- Closes the top of a drone motor's spinning bell, ties the magnet ring to the shaft and carries the propeller.
- Datum: the propeller's seat face on the motor axis; depths run down from it.
- Propeller hub: 24.1 mm bore, three M4 screws on a 35 mm circle, with 5 mm of thread reaching below the seat.
- Steel shaft: 15 mm, with an 18 mm head whose underside lies 4 mm above the seat.
- Steel ring: 96 mm outside, 91 mm bore, top edge 8.5 mm deep. Magnets inside it start 11.5 mm deep.
- The fixed winding reaches up to 8.5 mm deep, within a radius of 40 mm. It needs moving air.
- Loads: 130 N upward thrust and 6 N m, at up to 3,750 rpm.
- Outdoor use in spray mist; 1,200 a year.

Everything here has to run true about one axis, so the cap is turned from 6061. The air slots and screw holes are milled and drilled afterwards, and it is anodised.

A 24 mm boss, 4 mm high, centres the propeller. The shaft is pressed through 10 mm of boss and web, and its head lies on top of the boss, so thrust pulls the cap against solid steel and not only on the press fit.

The web is 6 mm thick at the centre, enough for the M4 threads, and thins toward the rim. Its underside clears the winding by 2.5 mm.

A 3 mm spigot is bonded into the steel ring. Twelve slots, 12 mm wide, cut through the rim and spigot; above the ring they stay open by 2.5 mm and throw air out as the bell turns. The bond that is left, about 425 mm², carries 6 N m / 45.5 mm = 132 N, or 0.3 MPa.

The model, in CadQuery:

```python
"""Bell cap. Z runs up the motor's axis; the propeller's seat face, the brief's datum, is at z = 66."""

import cadquery as cq

LEAD_IN = 0.5
BOND = 0.06  # play of a bonded seat
STATOR_Z = 36.5
STATOR_H = 18
STATOR_TOP = STATOR_Z + STATOR_H
TOP_BEARING = (15, 24, 5, 17.9)
BELL_D = 96
FLUX_WALL = 2.5
CAP_SPIGOT = 3
FLUX_TOP = STATOR_TOP + CAP_SPIGOT
CAP_UNDER, CAP_EDGE, CAP_TOP, CAP_FLAT_D, CAP_RECESS_D = 60, 62, 66, 52, 85
VENTS, VENT_W = 12, 12
PROP_BOSS_D, PROP_BOSS_H, PROP_PCD = 24, 4, 35
SHAFT_PRESS = 0.04
BLADES = 3

spigot, bore = BELL_D / 2 - FLUX_WALL - BOND / 2, (TOP_BEARING[0] - SHAFT_PRESS) / 2
cap = (
    cq.Workplane("XZ")
    .polyline([
        (bore, CAP_UNDER),
        (CAP_RECESS_D / 2, CAP_UNDER),
        (CAP_RECESS_D / 2, STATOR_TOP),
        (spigot, STATOR_TOP),
        (spigot, FLUX_TOP),
        (BELL_D / 2, FLUX_TOP),
        (BELL_D / 2, CAP_EDGE),
        (CAP_FLAT_D / 2, CAP_TOP),
        (PROP_BOSS_D / 2, CAP_TOP),
        (PROP_BOSS_D / 2, CAP_TOP + PROP_BOSS_H),
        (bore, CAP_TOP + PROP_BOSS_H),
    ])
    .close()
    .revolve(360, (0, 0), (0, 1))
    .faces(">Z")
    .edges()
    .chamfer(LEAD_IN)
)

# the slots draw air through the winding
vents = (
    cq.Workplane("XY", origin=(0, 0, STATOR_TOP))
    .polarArray(CAP_RECESS_D / 2, 0, 360, VENTS)
    .rect(BELL_D - CAP_RECESS_D + 4, VENT_W)
    .extrude(CAP_UNDER - STATOR_TOP)
)
prop_holes = (
    cq.Workplane("XY", origin=(0, 0, CAP_UNDER))
    .polarArray(PROP_PCD / 2, 180 / BLADES, 360, BLADES)
    .circle(2)  # M4
    .extrude(CAP_TOP - CAP_UNDER)
)

result = cap.cut(vents).cut(prop_holes)
```
